- Part: the toothed wheel of a reversible ratchet, with the square that drives 3/8 inch sockets (ISO 1174: 9.44 to 9.53 across flats, ball 5.5 below the shoulder).
- Heights are from the head's middle plane.
- Pocket: bore 19.9, from +4.75 to −4.75. Above it a 13.5 hole up to +7.25; below it a cover with a 13.9 bore down to −7.25. The cover may carry no load.
- Pawl: pivot 13.5 from the axis, three teeth in mesh.
- Release pin, from above: button 8.3, shank 5.3, foot 4.0, stroke 2.5. Its spring is 7 outside and 8 long. A 1.5 x 5 dowel, crosswise at −6, keeps it in.
- Socket ball 3.5, to stand 0.7 to 1.1 out and never fall out.
- 30 N·m both ways, greased.
- Clicks of 5° wanted; we can't hob module 0.25.
- 20,000 a year.

Tooth strength and the hobbing limit settle this part. 72 teeth in a 19.9 mm pocket would need the module 0.25 cutter. I use 48 of module 0.4, which misses the 5° wish at 7.5°. At 30 N·m three teeth, 9.3 mm wide, share 3,125 N at about 350 MPa in their roots.

It is 16MnCr5, cold headed, turned, hobbed and case hardened, with the rim of the ball's hole masked so that it can be staked. The 13.3 mm hubs lie inside the 18.2 mm root circle, so the hob passes freely. The tips are ground to 19.8 mm and run in the pocket, and the hub stays 0.3 mm clear of the cover.

The 9.5 mm square has a 0.3 mm radius at its root. Inside, four bores step down from 8.5 to 4.2 mm. The first floor stops the button after 2.5 mm and the second seats the spring. The mouth of the ball's 3.7 mm hole is narrowed by a rim staked with a ring punch, which keeps the ball in.

CAD program (CadQuery, mm):

```python
"""Ratchet gear."""

import cadquery as cq
from math import acos, cos, degrees, radians, sin, tan

PLAY = 0.1  # running fits, off the shaft
FACE = 7.25  # both flat faces, from the middle plane
HUB_D = 13.5
COVER_T = 2.5
POCKET_D = 19.9
DECK = 4.75
LEDGE = COVER_T - FACE
TEETH, MODULE, FLANK_ANGLE = 48, 0.4, 25  # three teeth share 30 N m at 350 MPa in their roots
TIP_R, ROOT_R, ROOT_ROUND = (POCKET_D - PLAY) / 2, MODULE * (TEETH / 2 - 1.25), 0.1  # the ground tips run in the pocket
GEAR_Z = (LEDGE + PLAY, DECK - PLAY)
HUB_PLAY, HUB_TOP, SHOULDER = 0.2, FACE + 0.15, -FACE - 0.75
SQUARE, SQUARE_L, SQUARE_CORNERS, SQUARE_ROOT, BALL_Z = 9.5, 11, 12.4, 0.3, SHOULDER - 5.5
SOCKET_BALL, BALL_HOLE, LIP_ANGLE, STAKE = 3.5, 3.7, 32, (2.1, 2.7, 0.3)  # a ring punch (radii, depth) stakes a lip over the ball
BUTTON_D = 8.5
BUTTON_Z = HUB_TOP - 1
PIN_D = 5.5
LAND_R = 2
STROKE = 2.5
GUIDE_Z = BALL_Z + 2.1
DOWEL = (1.5, 5)
DOWEL_Z = LEDGE - COVER_T / 2
BALL_X = LAND_R + SOCKET_BALL / 2
SPRING_BORE = 7.4
RELEASE_SPRING = (7, 0.6, 4, 11.5, 8)


def polar(r, angle):
    return r * cos(radians(angle)), r * sin(radians(angle))


def turned(profile):
    """A solid of revolution from (radius, place along the axis)."""
    return cq.Workplane("XZ").polyline(profile).close().revolve(360, (0, 0, 0), (0, 1, 0))


def half_gap(r):
    """Half the angle between two gear teeth at radius r."""
    involute = lambda a: tan(a) - a
    base = MODULE * TEETH / 2 * cos(radians(FLANK_ANGLE))
    return 90 / TEETH + degrees(involute(acos(base / r)) - involute(radians(FLANK_ANGLE)))


def tooth_gap():
    root, middle, tip = [polar(r, half_gap(r)) for r in (ROOT_R + ROOT_ROUND, MODULE * TEETH / 2, TIP_R + 0.2)]
    return (
        cq.Workplane("XY", origin=(0, 0, GEAR_Z[0]))
        .moveTo(*root)
        .threePointArc(middle, tip)
        .lineTo(tip[0], -tip[1])
        .threePointArc((middle[0], -middle[1]), (root[0], -root[1]))
        .threePointArc((ROOT_R, 0), root)
        .close()
        .extrude(GEAR_Z[1] - GEAR_Z[0])
    )


def gear_bores():
    """Diameter and floor of each step, from the button down."""
    return [(BUTTON_D, BUTTON_Z - STROKE), (SPRING_BORE, BUTTON_Z - RELEASE_SPRING[4]), (PIN_D, GUIDE_Z), (2 * (LAND_R + PLAY), SHOULDER - SQUARE_L)]


staked = True

hub, corner, tip, face, hole = (HUB_D - HUB_PLAY) / 2, SQUARE_CORNERS / 2, SHOULDER - SQUARE_L, SQUARE / 2, BALL_HOLE / 2
lip = SOCKET_BALL / 2 / cos(radians(LIP_ANGLE)) - (face - BALL_X - PLAY / 2) * tan(radians(LIP_ANGLE))
rim = [(hole, face - (hole - lip) / tan(radians(LIP_ANGLE))), (lip, face), (STAKE[0], face), (STAKE[0], face - STAKE[2]), (STAKE[1], face)] if staked else [(hole, face)]

gear = turned([(0, HUB_TOP), (hub - 0.4, HUB_TOP), (hub, HUB_TOP - 0.4), (hub, GEAR_Z[1]), (TIP_R, GEAR_Z[1]), (TIP_R, GEAR_Z[0]), (hub, GEAR_Z[0]),
               (hub, SHOULDER), (corner, SHOULDER), (corner, tip + 1.7), (corner - 1.7, tip), (0, tip)])

# the square and the round at its root
gear = gear.cut(cq.Workplane("XY", origin=(0, 0, SHOULDER)).circle(TIP_R).rect(SQUARE, SQUARE).extrude(-SQUARE_L))
reach = (corner + hub) / 2
gear = gear.edges(
    cq.selectors.BoxSelector((-reach, -reach, SHOULDER - 0.1), (reach, reach, SHOULDER + 0.1), boundingbox=True)
).fillet(SQUARE_ROOT)

# the teeth
gap = tooth_gap().val()
gear = gear.cut(cq.Workplane("XY").polarArray(0, 0, 360, TEETH).eachpoint(lambda loc: gap.moved(loc)))

# the stepped bore
for d, floor in gear_bores():
    gear = gear.cut(cq.Workplane("XY", origin=(0, 0, HUB_TOP)).circle(d / 2).extrude(floor - HUB_TOP))

# the ball's hole, towards +x
ball_hole = turned([(0, 0), (hole, 0), *rim, (STAKE[1], face + 1), (0, face + 1)])
gear = gear.cut(ball_hole.rotate((0, 0, 0), (0, 1, 0), 90).translate((0, 0, BALL_Z)))

# the dowel's hole, towards -x
gear = gear.cut(cq.Workplane("YZ", origin=(0, 0, DOWEL_Z)).circle((DOWEL[0] + PLAY) / 2).extrude(-(hub + 1)))

result = gear
```
